The fixed body of a water-cooled magnetic shaft seal, 200 a year, holds everything in line. Heights are from its underside. A flange surrounds its foot: bore 122 mm up to 14, then a water pocket out to 149 mm, open at the top face at 29. Inside, from below, come a catch plate 113 x 5 mm with six M4 screws on 100 mm, a lip seal 90 x 8 mm, four O-ringed magnetic shoes 100 mm across from 15 to 44.7, a spacer, and two bearings 105 mm across up to 108. A cover with a 105 mm spigot and ten M8 screws on 148 mm closes it at 112. Water arrives and leaves by G3/8 fittings with 21 mm washers, grease by G1/4 ones with 17 mm washers, between the bearing cups at 70 to 92. Vessel gas at 3.5 bar or vacuum reaches the shoes; the room behind the lip must not trap pressure.

Because magnets sit inside, the body must not carry flux: it is 316L, turned from hollow bar, welded to the flange and then ground in the bores.

The water groove is cut from below, between 121.9 and 149 mm and up to height 62, so a lathe reaches all of it and the flange closes it. It leaves a 10.5 mm outer wall for the G3/8 threads. The water ports are at 44 in front and 52 at the back; the grease ports, at 75, lie above the groove.

The 100 mm shoe bore opens to 105 mm at 44.2. The shoes thus stand 0.5 mm proud, and the spacer clamps them, not the step. A chamfer there leads their O-rings in. Of two 2 mm holes, one joins the room behind the lip to the catch plate's side and the other holds a pin that keys the lowest shoe. The groove at the top is 1.5 mm deep, which squeezes a 2 mm cord by 25%.

CAD program (FreeCAD, mm):

```python
"""Housing."""

import FreeCAD as App
import Part
from FreeCAD import Vector

EDGE, BREAK = 1, 0.5  # chamfers
SLIP = 0.1  # play of a loose fit
PITCH = {4: 0.7, 5: 0.8, 6: 1, 8: 1.25, 10: 1.5}
FLANGE_T = 24
SPIGOT_H = 5
WELD = 2  # bevels for the weld round the housing's foot
FLANGE_TOP = SPIGOT_H + FLANGE_T
HOUSING_D, HOUSING_TOP = 170, 112
BEAD = 1  # the outer weld's bead is a turned flare
FOOT_D, JACKET_D, JACKET_TOP = 122, 149, 62  # the water groove lies between these diameters
COVER_CIRCLE, COVER_SCREWS, COVER_TAP = 148, 10, 19
COVER_GROOVE_D = 110.5
COVER_GROOVE_H = 1.5
WALL = (HOUSING_D - JACKET_D) / 2
PLATE_D = 113
PLATE_T = 5
RECESS_D = PLATE_D + 1  # leaves room for the foot to shrink at its weld
PLATE_CIRCLE = 100
PLATE_SCREWS = 6
PLATE_TAP = 6.2
LIP_D, LIP_H, LIP_ROOM = 90, 8, 0.3  # seat to DIN 3760
RIB_D, RIB_T, RIB_RELIEF = 82, 1.2, 0.5
BREATHER_D = 2
BREATHER_R = 47.5
BREATHER_ANGLE = 180 / PLATE_SCREWS
RIB_Z = PLATE_T + LIP_ROOM + LIP_H
SHOES = 4
SHOE_D = 100
TEETH = 7
TOOTH = 0.3
SLOT = 0.7
MAGNET_H = 2
POCKET_H = 0.5
SHOE_H = TEETH * (TOOTH + SLOT) - SLOT
SHOE_PITCH = SHOE_H + MAGNET_H - POCKET_H
STACK_Z = RIB_Z + RIB_T + RIB_RELIEF
SPACER_Z = STACK_Z + (SHOES - 1) * SHOE_PITCH + SHOE_H
STEP_Z = SPACER_Z - 0.5  # the stack stands proud of the housing's step, so that the spacer clamps it
BEARING_D = 105
ABUTMENT = 96
G38 = 16.66
G14 = 13.16
G14_CORE = 11.8
INLET_Z, GREASE_Z = 44, 75
OUTLET_Z = 52  # at the back
WATER_WASHER = (17, 21)
GREASE_WASHER = (13.5, 17)
SPOT_DEPTH = 1  # the washers stand proud of their spot faces, so that the fittings bear on them alone
GREASE_HOLE, GREASE_TAP = 8, 13  # for the nipple, and for the plugged outlet opposite


def section(*corners):
    """Half section about z, from corners (diameter, z) or (diameter, z, chamfer)."""
    points = []
    for i, (d, z, *size) in enumerate(corners):
        corner = Vector(d / 2, 0, z)
        if size:
            for near_d, near_z, *_ in (corners[i - 1], corners[(i + 1) % len(corners)]):
                along = Vector(near_d / 2, 0, near_z) - corner
                points.append(corner + along * (size[0] / along.Length))
        else:
            points.append(corner)
    return Part.Face(Part.makePolygon(points + points[:1]))


def radial(angle, diameter, z):
    """A place on a round face, its z axis pointing outward."""
    turn = App.Placement(Vector(), App.Rotation(Vector(0, 0, 1), angle))
    return turn * App.Placement(Vector(diameter / 2, 0, z), App.Rotation(Vector(0, 1, 0), 90))


def polar(radius, count, start=0):
    """Places spread evenly round z."""
    places = []
    for i in range(count):
        turn = App.Placement(Vector(), App.Rotation(Vector(0, 0, 1), start + i * 360 / count))
        places.append(turn * App.Placement(Vector(radius, 0, 0), App.Rotation()))
    return places


INLET, OUTLET = radial(-90, HOUSING_D, INLET_Z), radial(90, HOUSING_D, OUTLET_Z)
GREASE, GREASE_OUTLET = radial(-90, HOUSING_D, GREASE_Z), radial(90, HOUSING_D, GREASE_Z)


def hole(place, d, depth):
    """Cutter for a hole down from a place, standing 1 mm proud of it."""
    return Part.makeCylinder(d / 2, depth + 1, Vector(0, 0, -depth)).transformed(place.toMatrix())


def tapped_hole(place, d, depth):
    """Blind metric thread, drilled two pitches deeper."""
    return [hole(place, d, depth), hole(place, d - PITCH[d], depth + 2 * PITCH[d])]


foot, ring_z = FOOT_D - SLIP, HOUSING_TOP - COVER_GROOVE_H
profile = section((RECESS_D, 0, BREAK), (foot, 0, WELD), (foot, JACKET_TOP), (JACKET_D, JACKET_TOP),
                  (JACKET_D, FLANGE_TOP), (HOUSING_D + 2 * BEAD, FLANGE_TOP),
                  (HOUSING_D + 2 * BEAD, FLANGE_TOP + BREAK), (HOUSING_D, FLANGE_TOP + BREAK + BEAD),
                  (HOUSING_D, HOUSING_TOP, BREAK), (COVER_GROOVE_D, HOUSING_TOP), (COVER_GROOVE_D, ring_z),
                  (BEARING_D, ring_z, BREAK), (BEARING_D, STEP_Z), (SHOE_D + 1, STEP_Z), (SHOE_D, STEP_Z - 1.5),
                  (SHOE_D, STACK_Z), (ABUTMENT, STACK_Z), (ABUTMENT, RIB_Z + RIB_T), (RIB_D, RIB_Z + RIB_T), (RIB_D, RIB_Z),
                  (LIP_D, RIB_Z), (LIP_D, PLATE_T + EDGE), (LIP_D + 0.7, PLATE_T), (RECESS_D, PLATE_T))
housing = profile.revolve(Vector(0, 0, 0), Vector(0, 0, 1), 360)

holes = []
top = App.Placement(Vector(0, 0, HOUSING_TOP), App.Rotation())
for place in polar(COVER_CIRCLE / 2, COVER_SCREWS):
    holes += tapped_hole(top * place, 8, COVER_TAP)
underside = App.Placement(Vector(0, 0, PLATE_T), App.Rotation(Vector(1, 0, 0), 180))
for place in polar(PLATE_CIRCLE / 2, PLATE_SCREWS):
    holes += tapped_hole(underside * place, 4, PLATE_TAP)
stack = App.Placement(Vector(0, 0, STACK_Z), App.Rotation())
for place in polar(BREATHER_R, 2, BREATHER_ANGLE):
    holes.append(hole(stack * place, BREATHER_D, STACK_Z - PLATE_T))
for place in (INLET, OUTLET):
    holes.append(hole(place, WATER_WASHER[1] + 2 * BREAK, SPOT_DEPTH))
    holes.append(hole(place, G38, WALL + 1))
for place in (GREASE, GREASE_OUTLET):
    holes.append(hole(place, GREASE_WASHER[1] + 2 * BREAK, SPOT_DEPTH))
    holes.append(hole(place, G14, SPOT_DEPTH + GREASE_TAP))
    holes.append(hole(place, G14_CORE, SPOT_DEPTH + GREASE_TAP + 3))
    holes.append(hole(place, GREASE_HOLE, (HOUSING_D - BEARING_D) / 2 + 1))
for cutter in holes:
    housing = housing.cut(cutter)

result = housing.removeSplitter()
Part.show(result)
```
